A bought thruster hangs under each stern of a small catamaran. Its threads open upwards, towards a hull that cannot be reached from inside, so something must join the two. Datum: the centre of the hull's screw pattern.
- Hull above: a flat seat with four stainless M4 inserts, at 26 mm either side and 48 mm fore and aft.
- Thruster below: a 30 x 30 mm polycarbonate pad centred 6 mm aft, with four M3 threads on a 19 mm square, 8 mm deep.
- A stainless guard tab, 1.5 mm thick and 70 mm wide, is clamped under each pair of M4 screws.
- Thrust: 23 N ahead or astern, 53 mm below the pad's face.
- Always under water, fresh or salt, among stainless screws.
- Twenty a year.

Permanent immersion beside stainless steel would make an aluminium plate corrode, so the plate is acetal. It is cut from 6 mm sheet, then drilled and countersunk in a jig.

The two screw patterns are worked from opposite sides. First the thruster is screwed on from above, with four M3 screws whose countersunk heads vanish into the upper face, so that face still lies flat on the hull. An M3 x 12 screw then reaches 6 mm into the 8 mm threads. After that, four M4 screws go up from below, outside the thruster's pad, and clamp the guards too.

The plate measures 70 x 118 mm, as wide as the guard tabs, with 9 mm corners. At the pad, thrust gives 23 x 53 = 1,220 N mm. Across the 19 mm M3 square that is 64 N, or 32 N a screw. At the hull, 6 mm higher, it is 1,360 N mm, or only 14 N across the 96 mm between the M4 rows.

CAD program (CadQuery, mm):

```python
"""Thruster mount. Acetal, so that no aluminium meets stainless steel under water."""

import cadquery as cq

CLEAR = {2.5: 2.9, 3: 3.4, 4: 4.5, 5: 5.5, 6: 6.6}
SINK = {3: 6.72, 4: 8.96}  # ISO 10642 heads
THRUSTER_Y = 345
PAD_AT = 21
PAD_PITCH = 19
MOUNT, MOUNT_Y, MOUNT_CORNER = (70, 118, 6), 360, 9
MOUNT_SCREWS = [(x, y) for y in (312, 408) for x in (-26, 26)]

PAD_SCREWS = [(x * PAD_PITCH / 2, PAD_AT + z * PAD_PITCH / 2) for x in (-1, 1) for z in (-1, 1)]
MOUNT_HOLES = [(x, y - MOUNT_Y) for x, y in MOUNT_SCREWS]
MOUNT_SINKS = [(x, THRUSTER_Y + z - MOUNT_Y) for x, z in PAD_SCREWS]

mount = (
    cq.Workplane("XY")
    .box(*MOUNT, centered=(True, True, False))
    .edges("|Z")
    .fillet(MOUNT_CORNER)
    .faces(">Z")
    .workplane(origin=(0, 0, 0))
    .pushPoints(MOUNT_HOLES)
    .hole(CLEAR[4])
    .faces(">Z")
    .workplane(origin=(0, 0, 0))
    .pushPoints(MOUNT_SINKS)
    .cskHole(CLEAR[3], SINK[3], 90)
)

result = mount
```
